Design the sliding blade of a hand tool that shears artificial nail tips, 200,000 a year, 20,000 cuts each, in damp and solvents. Everything is measured from the clamping screw's axis. The blade runs on a hardened plate whose crescent slot is 13 mm across, with its crown 15.3 mm ahead; a tip's ends reach back to 11 mm ahead. The plate's nose, 21 mm ahead, must always cover the edge. A fixed spacer, 9 mm long, 5.55 mm wide and 1.5 mm thick with 0.8 mm corners, is centred on the axis and carries the lips above the blade. The passage is 12.4 mm wide with 1 mm corner radii, and its front face, 14.4 mm wide and 5 mm ahead, must stop the return. A 1.5 mm thick link drives a 10.6 mm stroke: its 2.7 mm notch drops over the tail 20.5 mm behind the axis, with a tongue reaching 4.5 mm ahead of that point. It pushes with up to 800 N.

A long edge life calls for hardened 420 stainless, about 54 HRC, blanked and then ground on both faces. At 1.43 mm the blade has 0.07 mm of play beside the spacer, so it stays flat yet free. The 35 degree bevel is ground last, on the side away from the plate, which puts the edge right on the shear plane.

The edge rests 9.5 mm ahead of the axis, clear of the tip, and ends 20.1 mm ahead, behind the nose. The head is 17.8 mm wide, wider than the crescent, and its shoulders stop on the body's front face.

The guide slot is 5.7 mm wide, 0.15 mm more than the spacer. It is 20.3 mm long: spacer, stroke, 0.2 mm spare open and 0.5 mm spare shut. Behind it a 2.2 mm window takes the link's tongue and leaves a 2 mm tail bar. At 800 N the bar sees 800 / (2 × 2 × 1.43) = 140 MPa in shear.

CAD program (CadQuery, mm):

```python
"""Blade. x runs from the nose of the hardened plate (the holder) toward the tail, so the clamping screw's axis is at x = 21 and "ahead" is toward smaller x. The solid's underside, z = 0, lies on the plate."""

from math import cos, dist, radians, sin, sqrt, tan
import cadquery as cq

SHEET = 1  # body and cover
NOSE_W, PLATE_R = 17.8, 1  # the heads of holder and blade
SHANK_W = 9.6  # clear of the passage's corner radii
HOLDER_T = 1.9
HOLDER_Z = SHEET + 0.1  # the plates slide in with this play; the screw then draws them up to the lips, so the passage's height sets no fit
SHEAR_Z = HOLDER_Z + HOLDER_T  # the blade runs on the holder
SPACER_T = 1.5
SPACER_L = 9
SPACER_R = 0.8
BLADE_T, EDGE_X, BEVEL = SPACER_T - 0.07, 11.5, 35  # blade and spacer are both ground to thickness
GUIDE_W, SPARE_OPEN, SPARE_SHUT = 5.7, 0.2, 0.5  # the blade's slot; its ends stay clear of the spacer
TAIL_X, TAIL_W = 41.5, 2  # the blade's tail bar
WINDOW_W, WINDOW_R = 2.2, 0.3  # the slot's narrow end, for the link's tongue
SCREW_X = 21
FRONT = 16
PIVOT, OPEN, SWING = (43.5, 19.5), 38, 44.3  # shut, the handles' rims meet, so a hard grip doesn't reach the screw
CRANK = (1, 13.2)


def turned(point, angle, origin):
    """Where a point of a piece lies in x and z, when the piece is turned by angle and set on origin."""
    c, s = cos(radians(angle)), sin(radians(angle))
    return origin[0] + c * point[0] - s * point[1], origin[1] + s * point[0] + c * point[1]


def both_sides(side):
    """A half outline (x, y), closed by its mirror image."""
    return [*side, *[(x, -y) for x, y in reversed(side)]]


TAIL = (TAIL_X, SHEAR_Z + BLADE_T / 2)
RIVET, RIVET_SHUT = (turned((CRANK[0], -CRANK[1]), angle, PIVOT) for angle in (OPEN, OPEN - SWING))
LINK_L = dist(TAIL, RIVET)
STROKE = TAIL_X - RIVET_SHUT[0] + sqrt(LINK_L**2 - (RIVET_SHUT[1] - TAIL[1]) ** 2)
GUIDE_X, GUIDE_END = SCREW_X - SPACER_L / 2 - SPARE_OPEN, SCREW_X + SPACER_L / 2 + STROKE + SPARE_SHUT
GUIDE = both_sides([(TAIL_X - TAIL_W / 2, WINDOW_W / 2), (GUIDE_END, WINDOW_W / 2), (GUIDE_END, GUIDE_W / 2), (GUIDE_X, GUIDE_W / 2)])
SHOULDER = FRONT - 0.05  # both heads butt on the body: that lines the plates up for the screw, and stops the blade's return


def tee(front, end):
    """Corners of holder and blade: a wide head on a narrow shank."""
    return both_sides([(end, SHANK_W / 2), (SHOULDER, SHANK_W / 2), (SHOULDER, NOSE_W / 2), (front, NOSE_W / 2)])


plan = (
    cq.Workplane("XY")
    .polyline(tee(EDGE_X, TAIL_X + TAIL_W / 2))
    .close()
    .extrude(BLADE_T)
    .edges("|Z")
    .fillet(PLATE_R)
)

slot = (
    cq.Workplane("XY")
    .polyline(GUIDE)
    .close()
    .extrude(BLADE_T)
    .edges("|Z")
    .filter(lambda e: abs(e.Center().y) > WINDOW_W)
    .fillet(SPACER_R)
    .edges("|Z")
    .filter(lambda e: abs(e.Center().y) < WINDOW_W / 2 + WINDOW_R)
    .fillet(WINDOW_R)
)

bevel = (
    cq.Workplane("XZ")
    .moveTo(EDGE_X, 0)
    .lineTo(EDGE_X + 2 * BLADE_T / tan(radians(BEVEL)), 2 * BLADE_T)
    .lineTo(EDGE_X - 1, 2 * BLADE_T)
    .lineTo(EDGE_X - 1, 0)
    .close()
    .extrude(NOSE_W, both=True)
)

blade = plan.cut(slot).cut(bevel)

result = blade
```
